Two sprung plungers lift the released lid of a benchtop mini centrifuge, and the left one also works the motor's cut-off switch; one design serves both sides, 40,000 a year. From the plunger's axis, and the level of the lid's lug when shut, the lug presses 3.5 mm outboard, the plunger rises 3.5 mm to a stop, and the switch pin (1.2 N) lies 10.8 mm inboard, held 2 mm down with its end 2.3 mm up; a pointed post, 5.7 mm across at its shoulder 14.5 mm down and 6 mm at 27 mm down, carries a 5.5 mm spring that gives 2.1 N at 13 mm length. The plunger runs dry in an ABS chute with walls 5 mm from the axis, the case wall 5.4 mm outboard and a 5.7 mm slit inboard; spilled liquid or ethanol runs down this chute and must not reach the switch.

Acetal slides dry on ABS and stands water and ethanol, and 40,000 a year pay for an open-and-shut mould.

The body is a cup 27 mm long, bored from below to take spring and post. Fully raised, it still overlaps the post by 9 mm (27 - 14.5 - 3.5). Bore and post taper alike, which keeps the play near 0.4 mm on the diameter. A 0.5 mm chamfer at the mouth helps the post to enter.

The lug pushes 3.5 mm off the axis and tips the plunger outward. A skid at the top, 5 mm long and standing 0.5 mm proud, therefore runs on the case wall and holds it upright.

An arm 5 mm wide reaches 12.8 mm inboard, over the switch pin, and its slit keeps the plunger from turning. The arm first steps up 2.3 mm, so that liquid landing on the plunger does not run along it. Its level part, 2 mm thick, carries about 2 MPa (1.2 N x 6 mm / 3.3 mm³).

The model, in build123d:

```python
"""Lid plunger."""

import math
from functools import cache
from build123d import *

WALL, DRAFT = 2, 0.6
LUG_Z = 37.5
BOARD_Z = 32.5
SWITCH_X = -41
SWITCH_H = 7
PLUNGER_X = 51.8
PLUNGER_D = 9.2
PLUNGER_BORE = 6
PLUNGER_L = 27
PLUNGER_TOP = 1.5
ARM_W = 5
ARM_Z = BOARD_Z + SWITCH_H + 0.3
SKID, SKID_L = (0.9, 1.2), 5


def post(x, y, tip, root, size, turn=0, draft=DRAFT):
    """A round or oblong post that has its size at the tip and widens by the draft toward the root."""
    with BuildPart() as part:
        for z, more in ((tip, 0), (root, 2 * abs(root - tip) * math.tan(math.radians(draft)))):
            with BuildSketch(Plane((x, y, z))):
                Rectangle(size[0] + more, size[1] + more, rotation=turn) if isinstance(size, tuple) else Circle((size + more) / 2)
        loft()
    return part.part


def plunger_arm():
    """(x, z) from the plunger's top. The arm steps up on its way to the lid switch, so that no drop runs along it."""
    root, tip, z = -0.1 - PLUNGER_D / 2, -PLUNGER_X - SWITCH_X - 2, ARM_Z - LUG_Z
    return (tip, z), (root - 0.1, z), (root, 0), (root + 2.5, 0), (root + 2.2, z + WALL), (tip + 0.1, z + WALL)


@cache
def make_lid_plunger():
    with BuildPart() as plunger:
        with BuildSketch(Plane.XZ):
            Polygon(*plunger_arm(), align=None)
        extrude(amount=ARM_W, both=True)
        add(post(0, 0, 5, 0, (30, ARM_W - 0.1)), mode=Mode.INTERSECT)
        add(post(0, 0, -PLUNGER_L, 0, PLUNGER_D - 0.56))
        add(post(PLUNGER_D / 2, 0, -SKID_L, 0, SKID))  # a skid runs on the skirt and holds the plunger upright under the lug
        add(post(0, 0, -PLUNGER_TOP, -PLUNGER_L, PLUNGER_BORE - 0.2), mode=Mode.SUBTRACT)
        chamfer(plunger.edges().group_by(Axis.Z)[0].sort_by(SortBy.RADIUS)[0], 0.5)
    return plunger.part


result = make_lid_plunger()
```
